Four 4 mm air hoses and two 3 mm cables, spiral-wrapped into one bundle about 12 mm thick, enter a robot's hollow forearm through a metal ring, and they slide and twist on its edge as the forearm turns 200° each way. This part keeps them off the metal and leaves at least 50 mm clear. The ring is 8 mm thick with a 62 mm bore; against its inner face lies a 2 mm plate with a 66 mm hole, and nothing may stand out past that plate. On the outer face there is room 80 mm across. It must go in by hand from outside after the ring is fitted, and come out again for service; 3,000 are needed a year.

Hoses need a smooth, slippery edge, and the part must hold itself without screws. Acetal slides well and springs back, and a plain round shape is turned from bar.

The bore is 52 mm, with its edges broken by 1 mm. A 76 mm collar, 3 mm thick, rests on the ring's outer face. The shank is 61.8 mm across and 8.3 mm long, so it sits in the 8 mm ring with a little play.

At its end a barb of 63.4 mm catches behind the ring by 0.7 mm a side. The barb is 1.5 mm long and lies inside the plate's 66 mm hole, so nothing stands out beyond.

To pass the bore, the barb must lose 1.4 mm of diameter, or 4.4 mm of girth. A slit 6.5 mm wide through one side allows that when the bush is pinched, for fitting and for removal. A loose hose or cable would drop into the slit and rub on the ring; the 12 mm bundle cannot, so its spiral wrap must run right through the bush.

CAD program (CadQuery, mm):

```python
"""Guide bush. z = 0 is the barb's inner end and z points outward; the collar rests on the ring's outer face at z = 9.8."""

import cadquery as cq

chamfer = 1

# (radius, z) along the outside and the bore
outside = [
    (63.4 / 2 - chamfer, 0),
    (63.4 / 2, chamfer),
    (63.4 / 2, 1.5),
    (61.8 / 2, 1.5),
    (61.8 / 2, 9.8),
    (76 / 2 - chamfer, 9.8),
    (76 / 2, 9.8 + chamfer),
    (76 / 2, 12.8 - chamfer),
    (76 / 2 - chamfer, 12.8),
]
inside = [
    (52 / 2 + chamfer, 0),
    (52 / 2, chamfer),
    (52 / 2, 12.8 - chamfer),
    (52 / 2 + chamfer, 12.8),
]

piece = (
    cq.Workplane("XZ")
    .polyline(outside + inside[::-1])
    .close()
    .revolve(360, (0, 0), (0, 1))
)

# pinched shut, its barb passes the ring
slit = (
    cq.Workplane("XY", origin=(0, 32, -0.5))
    .rect(6.5, 24)
    .extrude(13.3 + 0.5)
)

result = piece.cut(slit)
```
